Service staff reset a welding robot's joint encoders from data kept on the arm itself. A small plate on the elbow's side carries the label.

- Label: 18 x 34 mm, upright, readable with the plate in place.
- Mounting face: flat, vertical, 61 mm high, with two M4 threads 44 mm apart on its vertical centre line.
- A plug with a 24 mm washer sits 34 mm forward of that line and 18 mm above the middle; keep clear of it.
- No load beyond knocks and wiping.
- Spatter and dust; colour to match the arm.

Nothing loads this plate, so it only has to stay flat and not rust where paint is chipped. Aluminium 5052 sheet of 2 mm does both. It is laser cut, tumbled and painted with the arm.

It measures 22 x 58 mm. The height leaves 1.5 mm of the flat face above and below. The width takes the 18 mm label with 2 mm at each side and stays 11 mm clear of the plug's washer.

Two 4.5 mm holes, 44 mm apart, match the threads. Between M4 button heads of 7.6 mm there are 36 mm free, enough for the label. The corners have a 3 mm radius, since hands and cloths pass over them.

CAD program (OpenSCAD, mm):

```openscad
// Zero plate.

$fn = 96;

eps = 0.01;

CLEAR_4 = 4.5;  // clearance hole for M4

TAG_W = 22;
TAG_L = 58;
TAG_T = 2;
TAG_R = 3;
TAG_HOLES = [[0, 22], [0, -22]];

// A plate centred on the origin, its corners rounded by radius.
module prism(width, length, depth, radius) {
    linear_extrude(depth)
        offset(r = radius)
            square([width - 2 * radius, length - 2 * radius], center = true);
}

module drilled(spots, d, depth) {
    for (spot = spots)
        translate([spot[0], spot[1], -eps])
            cylinder(d = d, h = depth + 2 * eps);
}

difference() {
    prism(TAG_W, TAG_L, TAG_T, TAG_R);
    drilled(TAG_HOLES, CLEAR_4, TAG_T);
}
```
